Outer case for a bench mixer, 2,000 a year. Tubes orbit in its round well; users lift the 9.8 kg mixer by it. If 600 ml spills there, none may reach the 230 V electrics below, even with the outlet blocked. Wiped with soap and ethanol.

Millimetres from motor axis and bench, X right, Y rear:
- Base: top Z 31, sockets 8.5 x 3 deep at (±66,±64), drain hole 16 at (0,56), tower of radius 45 to Z 75.
- Cover: top Z 15, screws at (±66,-193), (±95,170).
- Hub column: radii 52 and 54, down to Z 46.5, orbiting 1.5.
- Tubes: reach radius 111.5 and Z 74.5.
- Well trim: 3.5 thick, Y ±131.3.
- Well mat: lies on the floor, 1.5 thick, radii 59.1 to 107.7, with two notches 13 wide from X ±103.5 outward for keys on the floor.
- Panel, sloping 25° through (0,-173,57): film 215 x 67 x 0.25; four keys, 15.6 apart from X -42.7; three lamps, at X -45.7 and -30.1, 8.5 up the slope from the keys, and at -30.1, 8.5 down it; display at -74.5 under a pane 37 x 20 x 1; potentiometer at 55.5; board 13.4 below, six screws square to it.
- Inlet at (56,164,34), switch at (106.5,105,42).

A spill must stay off the mains parts, so the well has no joint: it is one with the case, injection moulded in flame-retardant PC-ABS. Walls are mostly 3 mm, with about 1° of draft.

A chimney round the tower rises 25 mm from the floor at Z 45. Up to its rim the well holds π x (11.05² - 4.85²) x 2.5 = 770 ml, less about 60 ml for what stands in it. The hub column hangs over the chimney and clears it by 1.8 mm as it orbits. An 8 mm spout drains below the cover. The floor's collar is notched there, so both its sides drain.

Four 8 mm bosses drop into the base's sockets and centre the well. The board's posts stand along the mould's pull and are elongated, to leave plastic round the slanted screws. Their holes are drilled afterwards, which saves slides. Side arches, open beneath, let fingers hook in for lifting.

CAD program (build123d, mm):

```python
"""Housing."""

import math
from functools import cache
from build123d import *

LOW = (Align.CENTER, Align.CENTER, Align.MIN)
HIGH = (Align.CENTER, Align.CENTER, Align.MAX)
FAR = 600


def grid(xs, ys):
    return [(x, y) for y in ys for x in xs]


def lean(height, degrees):
    return height * math.tan(math.radians(degrees))


WALL, DRAFT, EDGE_R = 3, 1, 2
SKIRT_Z, CROWN_Z = 13, 97
ARCH_R, ARCH_Y, ARCH_DEPTH = 372, -5, 22
ARCH_Z = CROWN_Z - ARCH_R
HALF_WIDTH, FRONT_Y, HORN_Y = 135, -189, 183
SIDE_X, SIDE_WALL, SIDE_DRAFT = 109.5, 2, 0.5
BOW_R, NOSE_Y = 283, -212
TAIL_Y = 198  # rear bow
WELL = [(108, 45), (112.5, 70), (114.5, CROWN_Z)]  # radius and height, floor to rim
FLOOR_R, FLOOR_Z = WELL[0]
COLLAR_BORE, COLLAR_R, COLLAR_Z = 56.7, 58.7, 51
CHIMNEY_BORE, CHIMNEY_R, CHIMNEY_Z = 46.3, 48.3, 70  # rises inside the column, so that the well holds 700 ml with its drain blocked
DRAIN_AT = (0, 56)
DRAIN_BORE = 8
DRAIN_D = 12
DRAIN_Z = 9
MAT_KEY = (4, 12, 3)
CASE_SCREWS, BOSS_D, BOSS_SOCKET = grid((-66, 66), (-64, 64)), 8, (8.5, 3)  # the bosses stand in sockets of the base and centre the well
RIM_BOSSES = [Pos(0, y) * Rot(0, 0, a) * Pos(0, BOW_R - 10.5) for y, angles in ((NOSE_Y + BOW_R, (166, 194)), (TAIL_Y - BOW_R, (-20.5, 20.5))) for a in angles]
BAY_X, BAY_Y, BAY_W = 56, 168, 52  # recess for the mains plug
SURROUND_T = 3.5
SURROUND_Y = 131.5
SURROUND_R = 200
SLOPE, PANEL_RUN = 25, 12
PANEL = Plane(Pos(0, ARCH_Y, ARCH_Z) * Rot(SLOPE, 0, 0) * Pos(0, -PANEL_RUN, ARCH_R))
FILM_T = 0.125
OVERLAY_T, OVERLAY_X, OVERLAY_TOP, OVERLAY_CORNER, OVERLAY_BOTTOM = 2 * FILM_T, 107.5, 27, -16.5, -40
KEYS = [(-42.7 + 15.6 * k, 0) for k in range(4)]
KEY_FIELD_AT, KEY_FIELD, KEY_FIELD_DEPTH = (-19, 0), (69, 25), 1  # the films lie free over it and give the switches' tolerance
POT_H = 10
NUT_SEAT_R = 8.5
NUT_SEAT_DEPTH = 1.4
LEDS = [(KEYS[k][0] - 3, v) for k, v in ((0, 8.5), (1, 8.5), (1, -8.5))]
DISPLAY_AT = (-74.5, 0)
WINDOW = (32, 15.5)
PANE = (37, 20)
PANE_T = 1
KNOB_AT = (55.5, 0)
BOARD_DROP = 13.4
PANEL_SCREWS = grid((-52, -3, 72), (-14, 19))
PANEL_DRILLING = [(PANEL_SCREWS, 2.4, 9.5), ([KNOB_AT], 7.3, 17)]  # places, drill and depth from the board
FOOT_H = 15
DECK_Z = FOOT_H
BASE_T = 16
BASE_Z = DECK_Z + BASE_T
INLET_FLANGE = (BAY_W + 3, 51.5)
SWITCH_AT = (106.5, 105, 42)
SWITCH_FLANGE = (36, 57)
COLUMN_R = 54.5


def under_top(depth=0):
    """All that lies more than depth under the arched top and its straight front slope."""
    with BuildPart() as space:
        with BuildSketch(Plane.YZ):
            with Locations((ARCH_Y, ARCH_Z)):
                Circle(ARCH_R - depth)
                Rectangle(ARCH_R - depth, FAR / 4, rotation=90 + SLOPE, align=Align.MIN)
        extrude(amount=FAR / 3, both=True)
    return space.part


def under_arch():
    return Pos(0, ARCH_Y, ARCH_Z) * Rot(0, 90, 0) * Cylinder(ARCH_R - ARCH_DEPTH, FAR, mode=Mode.PRIVATE)


def block(x0, y0, x1, y1, draft=DRAFT, z0=SKIRT_Z, z1=CROWN_Z + 3):
    with BuildPart() as drafted:
        with BuildSketch(Plane.XY.offset(z0)):
            with Locations((x0, y0)):
                Rectangle(x1 - x0, y1 - y0, align=Align.MIN)
        extrude(amount=z1 - z0, taper=draft)
    return drafted.part


def between_sides():
    return block(-SIDE_X, -FAR / 2, SIDE_X, FAR / 2, -SIDE_DRAFT)


def between_bows(inset=0):
    with BuildPart() as body:
        for y, mode in ((NOSE_Y + BOW_R, Mode.ADD), (TAIL_Y - BOW_R, Mode.INTERSECT)):
            with Locations((0, y, SKIRT_Z)):
                Cone(BOW_R - inset, BOW_R - inset - lean(CROWN_Z, DRAFT), CROWN_Z, align=LOW, mode=mode)
        add(block(BAY_X - BAY_W / 2 - inset, BAY_Y - inset, BAY_X + BAY_W / 2 + inset, FAR / 2, -DRAFT), mode=Mode.SUBTRACT)
    return body.part


def bowl(grown=0):
    rim = [(r + grown, z) for r, z in WELL]
    rim[0] = (FLOOR_R + grown * 0.75, FLOOR_Z - grown)
    with BuildPart() as well:
        with BuildSketch(Plane.XZ):
            with BuildLine():
                ThreePointArc(*rim)
                Polyline(rim[2], (rim[2][0], CROWN_Z + 3), (0, CROWN_Z + 3), (0, rim[0][1]), rim[0])
            make_face()
        revolve(axis=Axis.Z)
    return Rot(0, 0, 45) * well.part


def surround_plan(grown, draft):
    with BuildPart() as plan:
        with Locations((0, SURROUND_R - SURROUND_Y, CROWN_Z + 3)):
            Cone(SURROUND_R + grown + lean(40, draft), SURROUND_R + grown, 40, align=HIGH)
        add(block(-FAR / 2, -FAR / 2, FAR / 2, SURROUND_Y + grown + lean(40, draft), draft, CROWN_Z - 37), mode=Mode.INTERSECT)
    return plan.part


def overlay_outline(grown=0):
    x = OVERLAY_X + grown
    with BuildSketch() as outline:
        with BuildLine():
            Polyline((-x, OVERLAY_CORNER - grown), (-x, OVERLAY_TOP + grown), (x, OVERLAY_TOP + grown), (x, OVERLAY_CORNER - grown))
            ThreePointArc((x, OVERLAY_CORNER - grown), (0, OVERLAY_BOTTOM - grown), (-x, OVERLAY_CORNER - grown))
        make_face()
        fillet(outline.vertices(), 0.5)
    return outline.sketch


@cache
def housing_room():
    """The hollow under the housing: the case, the two arches, the chimney's bore and the windows for inlet and switch."""
    with BuildPart() as arches:
        add(block(WALL - HALF_WIDTH, FRONT_Y + WALL, HALF_WIDTH - WALL, HORN_Y - WALL))
        add(between_sides(), mode=Mode.SUBTRACT)
        add(block(-SIDE_X - WALL, HORN_Y - 12, SIDE_X + WALL, FAR / 2, -DRAFT), mode=Mode.SUBTRACT)
    with BuildPart() as room:
        add(between_bows(WALL))
        add(block(SIDE_WALL - SIDE_X, -FAR / 2, SIDE_X - SIDE_WALL, FAR / 2, SIDE_DRAFT), mode=Mode.INTERSECT)
        add(arches.part)
        add(under_top(WALL), mode=Mode.INTERSECT)
        add(surround_plan(WALL, -DRAFT) - under_top(WALL + SURROUND_T), mode=Mode.SUBTRACT)
        add(bowl(WALL), mode=Mode.SUBTRACT)
        with Locations((0, 0, CHIMNEY_Z)):
            Cone(CHIMNEY_BORE + lean(CHIMNEY_Z - BASE_Z, DRAFT), CHIMNEY_BORE, CHIMNEY_Z - BASE_Z, align=HIGH)
        add(block(BAY_X - 20, BAY_Y - 6, BAY_X + 20, BAY_Y + 3, z1=INLET_FLANGE[1] - 1))
        add(block(SIDE_X - 5, SWITCH_AT[1] - 14.5, SIDE_X + 3, SWITCH_AT[1] + 14.5, z1=SWITCH_FLANGE[1] - 3))
    return room.part


def crowned(body):
    """The body cut off at the arched top, with the edges round that top rounded."""
    with BuildPart() as cut:
        add(body & under_top())
        top = cut.faces().filter_by(lambda f: f.normal_at().Z > 0.5)
        fillet(top.edges().filter_by(lambda e: sum(e in f.edges() for f in top) == 1), EDGE_R)
    return cut.part


def board_post():
    """Stands along the mould's pull and is long enough across for a slanted screw."""
    with BuildPart() as post:
        with BuildSketch(Plane.XY.offset(-4)), Locations((0, -1.8)):
            SlotOverall(9.4, 5.8, rotation=90)
        extrude(amount=19, taper=-0.5)
        split(bisect_by=Plane(Rot(SLOPE, 0, 0)))
    return post.part


def spout(d):
    with BuildPart() as pipe, Locations((*DRAIN_AT, DRAIN_Z)):
        Cone(d / 2, d / 2 + lean(FLOOR_Z - DRAIN_Z, DRAFT), FLOOR_Z - DRAIN_Z, align=LOW)
    return pipe.part


def screw_boss(z0, z1):
    with BuildPart() as boss, Locations((0, 0, z0)):
        Cone(BOSS_D / 2, BOSS_D / 2 + lean(z1 - z0, 0.5), z1 - z0, align=LOW)
        Cone(1.65, 1.65 - lean(z1 - z0, 0.5), z1 - z0, align=LOW, mode=Mode.SUBTRACT)
    return boss.part


@cache
def housing_moulding():
    arches = block(-HALF_WIDTH, FRONT_Y, HALF_WIDTH, HORN_Y)
    with BuildPart() as housing:
        add(crowned(arches.fillet(EDGE_R + 0.5, arches.edges().filter_by(lambda e: abs((e % 0).Z) > 0.9))))
        add([between_sides(), under_arch()], mode=Mode.SUBTRACT)
        add(crowned(between_bows() & block(-HALF_WIDTH, -FAR / 2, HALF_WIDTH, FAR / 2)) & between_sides())
        add(bowl(WALL) & under_top(WALL))
        add(surround_plan(0.3, -DRAFT) - under_top(SURROUND_T), mode=Mode.SUBTRACT)
        add(bowl(), mode=Mode.SUBTRACT)
        with Locations((0, 0, FLOOR_Z)):
            height = COLLAR_Z - FLOOR_Z
            Cone(COLLAR_R + lean(height, DRAFT), COLLAR_R, height, align=LOW)
            Cone(COLLAR_BORE - lean(height, DRAFT), COLLAR_BORE, height, align=LOW, mode=Mode.SUBTRACT)
            Cone(CHIMNEY_R + lean(CHIMNEY_Z - FLOOR_Z, DRAFT), CHIMNEY_R, CHIMNEY_Z - FLOOR_Z, align=LOW)
            with PolarLocations(FLOOR_R - MAT_KEY[0], 2):
                Box(MAT_KEY[0] + 1.5, *MAT_KEY[1:], align=(Align.MIN, Align.CENTER, Align.MIN))
        add(housing_room(), mode=Mode.SUBTRACT)
        add(spout(DRAIN_D))
        add(spout(DRAIN_BORE), mode=Mode.SUBTRACT)
        add(block(-DRAIN_D / 2, COLUMN_R, DRAIN_D / 2, COLLAR_R + 1, -DRAFT, FLOOR_Z, COLLAR_Z + 1), mode=Mode.SUBTRACT)
        with Locations(*CASE_SCREWS):
            add(screw_boss(BASE_Z - BOSS_SOCKET[1], FLOOR_Z - WALL))
        tied_boss = screw_boss(DECK_Z, CHIMNEY_Z) + block(-0.7, 3, 0.7, 8, -0.5, DECK_Z + 1, CHIMNEY_Z)
        add([place * tied_boss & under_top(WALL - 1) for place in RIM_BOSSES])
        for u, v in PANEL_SCREWS:
            add(Pos(PANEL.from_local_coords((u, v, -BOARD_DROP))) * board_post() & under_top(WALL - 1))
        with BuildSketch(PANEL.offset(-OVERLAY_T)):
            add(overlay_outline(0.4))
        extrude(amount=2, dir=(0, 0, 1), mode=Mode.SUBTRACT)
        with BuildSketch(PANEL.offset(-OVERLAY_T - PANE_T)), Locations(DISPLAY_AT):
            RectangleRounded(PANE[0] + 0.4, PANE[1] + 1.2, 1)
        extrude(amount=2, dir=(0, 0, 1), mode=Mode.SUBTRACT)
        with BuildSketch(PANEL.offset(-WALL / 2)), Locations(DISPLAY_AT):
            Rectangle(WINDOW[0], WINDOW[1] + 1.5)
        extrude(amount=WALL, dir=(0, 0, 1), both=True, mode=Mode.SUBTRACT)
        with BuildSketch(PANEL.offset(-KEY_FIELD_DEPTH)), Locations(KEY_FIELD_AT):
            RectangleRounded(*KEY_FIELD, 3)
        extrude(amount=2, dir=(0, 0, 1), mode=Mode.SUBTRACT)
        with BuildSketch(PANEL.offset(-(KEY_FIELD_DEPTH + WALL) / 2)), Locations(*KEYS, *LEDS):
            SlotOverall(5.6, 4.4, rotation=90)
        extrude(amount=2, dir=(0, 0, 1), both=True, mode=Mode.SUBTRACT)
        with BuildSketch(PANEL.offset(POT_H - BOARD_DROP)), Locations(KNOB_AT):
            Circle(NUT_SEAT_R + 2)
        extrude(amount=1, dir=(0, 0, 1))
        with BuildSketch(PANEL.offset(-NUT_SEAT_DEPTH)), Locations(KNOB_AT):
            Circle(NUT_SEAT_R)
        extrude(amount=2, dir=(0, 0, 1), mode=Mode.SUBTRACT)
    return housing.part


with BuildPart() as housing:
    add(housing_moulding())
    for places, d, depth in PANEL_DRILLING:
        with Locations(PANEL.offset(-BOARD_DROP)), Locations(*places):
            Cylinder(d / 2, depth, align=LOW, mode=Mode.SUBTRACT)

result = housing.part
```
